A flipper is a short tracked arm that helps a robot up stairs. This plate is its backbone, in the middle plane of the flipper's belt. The datum is the root axis, with x toward the tip.

- Belt: its running side passes round radii of 77.3 mm at the root and 25.8 mm at x 246. A middle rib, 5.5 mm deep, points inward.
- Root hub: pilot 32.8 mm, six M4 screws from the hub's side on 41 mm, the first at 30°.
- Tip axle: a round seat of 19.96 mm at x 243.75, y 2.68. It is turned to tension the belt.
- Belt guides on both faces, bolted through by M3 at x 101.9, y ±46.1 and x 187.9, y ±27.7.
- Rollers at the tip leave 6 mm of width.
- Loads: 137 N m in the plate's plane, 100 N sideways at the tip.
- Mud and water; 800 a year.

In its own plane the plate is deep and barely stressed. The sideways push decides the thickness. At the hub flange's edge 100 N × 221 mm bends a section 89 mm high; with 5 mm of plate that is about 60 MPa, and the plate still fits between the rollers with 0.5 mm each side. 7075-T6 carries this with ample reserve and springs back after knocks.

A flat part like this is cut by laser. The holes that need accuracy are then made on the mill: the 20 mm axle seat, the guides' holes and the six M4 threads.

The outline follows the belt at 6.5 mm inside its running side, 1 mm clear of the rib, so the plate is as deep as the loop allows. Toward the root it narrows to a disc 60 mm across round the hub.

At the tip the 1 mm holds only while the rollers' axis is at x 246. The axle's seat lies 3.5 mm off that axis, so turning it to the end of its take-up moves the rollers 1.25 mm outward and 2.7 mm toward +y. On the -y side the rib would then run 1.4 mm into an edge that kept to this outline. So from x 189 that edge tapers inward, by 2.3 mm at the tip, and follows the rollers' shifted axis round to the nose, which keeps the rib 1 mm clear there. Nearer the root the belt comes in too, but its teeth land on the guides after 0.4 mm, and the rib stays 0.6 mm off the plate. The taper starts beside the guides' last bolt, so its hole keeps 2.7 mm of metal to the edge.

A slot of 30 × 9 mm and two round holes lie on the centreline, where bending in the plane is least.

The part in build123d (millimetres):

```python
"""Flipper plate."""

import math
from build123d import *

def polar(r, angle):
    return (r * math.cos(math.radians(angle)), r * math.sin(math.radians(angle)))


def ring(pcd, count, start=0):
    return [polar(pcd / 2, start + 360 * k / count) for k in range(count)]


def moved(points, by):
    return [(u + by[0], v + by[1]) for u, v in points]


CLEAR = {2: 2.4, 2.5: 2.9, 3: 3.4, 4: 4.5, 5: 5.5, 6: 6.6}  # ISO 273 clearance holes
WHEELBASE = 508
TOOTH_R = 2.6
BELT_TEETH = 110
WHEEL_GROOVES = 36
FLIPPER_RIB = (4.4, 5.5)
FACING_T = 0.5
CORD_T = 0.8
CORD_DEPTH = FACING_T + CORD_T / 2  # a belt bends about its cords, so teeth and grooves have their pitch there
BELT_PITCH = 2 * WHEELBASE / (BELT_TEETH - WHEEL_GROOVES)
WHEEL_R = round(WHEEL_GROOVES * BELT_PITCH / math.tau - CORD_DEPTH, 2)
FLIPPER_L = 246
FLIPPER_R = WHEEL_R - 0.5
TIP_R = 25.8
FLIPPER_PLATE_T, FLIPPER_PCD, FLIPPER_PILOT = 5, 41, 33
ECCENTRIC_D = 20
ECCENTRIC_AT = polar(3.5, 130)
TAKEN_UP = (FLIPPER_L + ECCENTRIC_AT[0] + math.hypot(*ECCENTRIC_AT), ECCENTRIC_AT[1])  # the rollers' axis at the end of its take-up
GUIDE_H = 16
GUIDE_AT = 134
GUIDE_SCREWS = (-44, 44)
CUT = Mode.SUBTRACT
HANGING = (Align.CENTER, Align.CENTER, Align.MAX)
CENTRE = [(0, 0)]


def pad(sketch, start, end, plane=Plane.XY, mode=Mode.ADD, taper=0):
    """Extrudes a sketch between two offsets of a plane."""
    extrude(plane.offset(start) * sketch, abs(end - start), dir=plane.z_dir * (end - start), taper=taper, mode=mode)


def discs(points, d):
    with BuildSketch() as sketch:
        with Locations(*points):
            Circle(d / 2)
    return sketch.sketch


def outline(points, radius=0):
    turning = sum(a[0] * b[1] - a[1] * b[0] for a, b in zip(points, [*points[1:], points[0]]))
    with BuildSketch() as sketch:
        Polygon(*(points if turning > 0 else points[::-1]), align=None)
        if radius:
            fillet(sketch.vertices(), radius)
    return sketch.sketch


def slot(length, width, at=(0, 0), angle=0):
    with BuildSketch() as sketch:
        with Locations(at):
            SlotOverall(length, width, rotation=angle)
    return sketch.sketch


def holes(plane, points, d, depth, sink=0):
    """Holes from a plane, against its normal (along it if the depth is negative), with a 90 degree countersink."""
    with Locations(*[plane.location * Location((*point, 0), (180 * (depth < 0), 0, 0)) for point in points]):
        Cylinder(d / 2, abs(depth), align=HANGING, mode=CUT)
        if sink:
            Cone(d / 2, sink / 2, (sink - d) / 2, align=HANGING, mode=CUT)


def loop(r1, r2, length):
    """The outline of a belt round two wheels, the second at +x."""
    lean = math.degrees(math.asin((r1 - r2) / length))
    a, b = polar(r1, 90 - lean), moved([polar(r2, 90 - lean)], (length, 0))[0]
    with BuildSketch() as sketch:
        with BuildLine():
            ThreePointArc(a, (-r1, 0), (a[0], -a[1]))
            Line((a[0], -a[1]), (b[0], -b[1]))
            ThreePointArc((b[0], -b[1]), (length + r2, 0), b)
            Line(b, a)
        make_face()
    return sketch.sketch


FLIPPER_LEAN = math.degrees(math.asin((FLIPPER_R - TIP_R) / FLIPPER_L))
GUIDE_PLACES = [Rot(0, 0, -side * FLIPPER_LEAN) * Pos(GUIDE_AT, side * (FLIPPER_R - TOOTH_R - 0.3 - GUIDE_H / 2)) for side in (1, -1)]
GUIDE_HOLES = [tuple((place * Pos(x, 0)).position)[:2] for place in GUIDE_PLACES for x in GUIDE_SCREWS]

margin = FLIPPER_RIB[1] + 1
with BuildPart() as plate:
    blade = loop(FLIPPER_R - margin, TIP_R - margin, FLIPPER_L) & outline([(-14, -26), (70, -66), (300, -66), (300, 66), (70, 66), (-14, 26)])
    pad(blade + discs(CENTRE, 60), 0, FLIPPER_PLATE_T)
    # The -y edge makes room for the rib when the rollers are taken up; the wide root end starts its taper at the guides' last bolt
    room = loop(FLIPPER_R, TIP_R - margin, math.hypot(*TAKEN_UP)).moved(Rot(0, 0, math.degrees(math.atan2(TAKEN_UP[1], TAKEN_UP[0]))))
    pad(room, 0, FLIPPER_PLATE_T, mode=Mode.INTERSECT)
    face = Plane.XY.offset(FLIPPER_PLATE_T)
    holes(face, CENTRE, FLIPPER_PILOT, FLIPPER_PLATE_T)
    holes(face, moved([ECCENTRIC_AT], (FLIPPER_L, 0)), ECCENTRIC_D, FLIPPER_PLATE_T)
    pad(slot(30, 9, (90, 0), 90), 0, FLIPPER_PLATE_T, mode=CUT)
    holes(face, [(112, 0)], 14, FLIPPER_PLATE_T)
    holes(face, [(142, 0)], 7, FLIPPER_PLATE_T)
    holes(face, ring(FLIPPER_PCD, 6, 30), 4, FLIPPER_PLATE_T)
    holes(face, GUIDE_HOLES, CLEAR[3], FLIPPER_PLATE_T)

result = plate.part
```
